Keep the grease in. A small helicopter's main gear runs between two pinions above a flat bearing plate, and it needs an open-topped housing that two flat lid halves will close.

Datum: mast axis x = y = 0; heights z from the aircraft's feet; plate top at z 405.

- Gear: 111 mm over its teeth, z 410 to 426.
- Pinions: 30 mm over their teeth, at y ±67.5, z 409 to 427.
- Three sealed bearings lie flush in the plate under the shafts, up to 26 mm across.
- Plate threads: M3 at (±24, ±72).
- Lid screws: 2.2 mm tapping screws at (±50, ±36).
- A speed sensor, 8 mm in diameter and 22 long, points at the gear from +x at z 418, 1 mm off the teeth.
- Side plates stand at x ±30. Through them there is a window of y ±54, z 405.5 to 435.

Load is grease and vibration only. 100 a year.

A housing that follows three overlapping circles, with bosses and a cross bore, would need a costly mould. At 100 a year I print it in PA12 powder, with 1.5 mm walls since nothing loads it.

The inside keeps 1.5 mm off every tooth tip, so little grease is needed to reach the mesh. Its floor lies at z 408, 1 mm under the pinions, and the rim at z 428, 1 mm above them.

Three collars of 32 mm stand on the plate round the bearings. Their 27 mm bores clear the largest bearing, and the bearings' own seals close the bottom inside them. The collars' feet are bare print on metal, and the mast's collar is 76 mm from the nearest screw, so grease would creep out under them. Each foot needs a thin bead of silicone sealant near its outer edge, clear of the bearing, before the pan is screwed down. Four lugs take the M3 screws and end at x 28, inside the side plates.

The lid bosses are 6 mm wide ribs on the outer wall with 1.7 mm pilot holes, 7 mm deep. The sensor slides in an 8.3 mm bore through a 12 mm boss, so its gap can be set before it is bonded.

CAD program (CadQuery, mm):

```python
"""Gear pan. Holds the gears' grease. Its three collars stand on the bearing plate, round the sealed bearings."""

import math

import cadquery as cq

CLEAR = {2: 2.4, 2.5: 2.9, 3: 3.4, 4: 4.5, 5: 5.5}
SIDES = (1, -1)  # left, right
DECK_Z = 392
PLATE_T = 3
DECK_TOP = DECK_Z + PLATE_T
BEARING_PLATE_T = 10
MODULE = 1.5
GEAR_TEETH = 72
PINION_TEETH = 18
GEAR_Z = 416
GEAR_FACE = (-6, 10)
PINION_Y = MODULE * (GEAR_TEETH + PINION_TEETH) / 2
SHAFT_FOOT_Z = DECK_TOP + BEARING_PLATE_T
FOOT_BEARING = (10, 26, 8)
PINION_D = MODULE * (PINION_TEETH + 2)
PINION_Z = (GEAR_Z + GEAR_FACE[0] - 1, GEAR_Z + GEAR_FACE[1] + 1)
PAN_WALL = 1.5
PAN_ROOM = 1.5
PAN_Z = (PINION_Z[0] - 1, PINION_Z[1] + 1)
PAN_LUGS = (24, 72)
LID_SCREW = (50, 36)
SENSOR_D = 8
SENSOR_Z = sum(PINION_Z) / 2


def about(size):
    return (-size / 2, size / 2)


def pairs(x, ys):
    return [(s * x, y) for y in ys for s in SIDES]


PAN_SCREWS, LID_SCREWS = [pairs(x, about(2 * y)) for x, y in (PAN_LUGS, LID_SCREW)]
GEAR_D = MODULE * (GEAR_TEETH + 2)


def pan_plan(wall, z, height):
    """Round the three gears; with a wall, it has the bosses for the lids' screws."""
    plan = (
        cq.Workplane("XY", origin=(0, 0, z))
        .circle(GEAR_D / 2 + PAN_ROOM + wall)
        .extrude(height)
        .pushPoints([(0, -PINION_Y), (0, PINION_Y)])
        .circle(PINION_D / 2 + PAN_ROOM + wall)
        .extrude(height)
    )
    if wall:
        for x, y in LID_SCREWS:
            boss = (
                cq.Workplane("XY", origin=(x / 2, y / 2, z))
                .slot2D(math.hypot(x, y) + 6, 6, math.degrees(math.atan2(y, x)))
                .extrude(height)
            )
            plan = plan.union(boss)
    return plan


PAN_SHAFTS = [(0, y) for y in (-PINION_Y, 0, PINION_Y)]

floor, top = PAN_Z
foot_plane = cq.Workplane("XY", origin=(0, 0, SHAFT_FOOT_Z))
floor_plane = cq.Workplane("XY", origin=(0, 0, floor))
top_plane = cq.Workplane("XY", origin=(0, 0, top))
sensor_plane = cq.Workplane("YZ", origin=(GEAR_D / 2, 0, SENSOR_Z))
foot_h = floor - SHAFT_FOOT_Z

pan = (
    pan_plan(PAN_WALL, floor - PAN_WALL, top - floor + PAN_WALL)
    # collars and lugs
    .copyWorkplane(foot_plane)
    .pushPoints(PAN_SHAFTS)
    .circle((FOOT_BEARING[1] + 6) / 2)
    .extrude(foot_h)
    .pushPoints([(0.85 * x, y) for x, y in PAN_SCREWS])
    .rect(0.3 * PAN_LUGS[0], 8)
    .extrude(foot_h)
    .pushPoints(PAN_SCREWS)
    .circle(4)
    .extrude(foot_h)
    # sensor's sleeve
    .copyWorkplane(sensor_plane)
    .circle((SENSOR_D + 4) / 2)
    .extrude(13)
    # room for the gears
    .cut(pan_plan(0, floor, top - floor))
    # holes
    .copyWorkplane(floor_plane)
    .pushPoints(PAN_SHAFTS)
    .hole(FOOT_BEARING[1] + 1, foot_h)
    .pushPoints(PAN_SCREWS)
    .hole(CLEAR[3], foot_h)
    .copyWorkplane(top_plane)
    .pushPoints(LID_SCREWS)
    .hole(1.7, 7)
    .copyWorkplane(sensor_plane)
    .circle((SENSOR_D + 0.3) / 2)
    .cutBlind(14)
)

result = pan
```
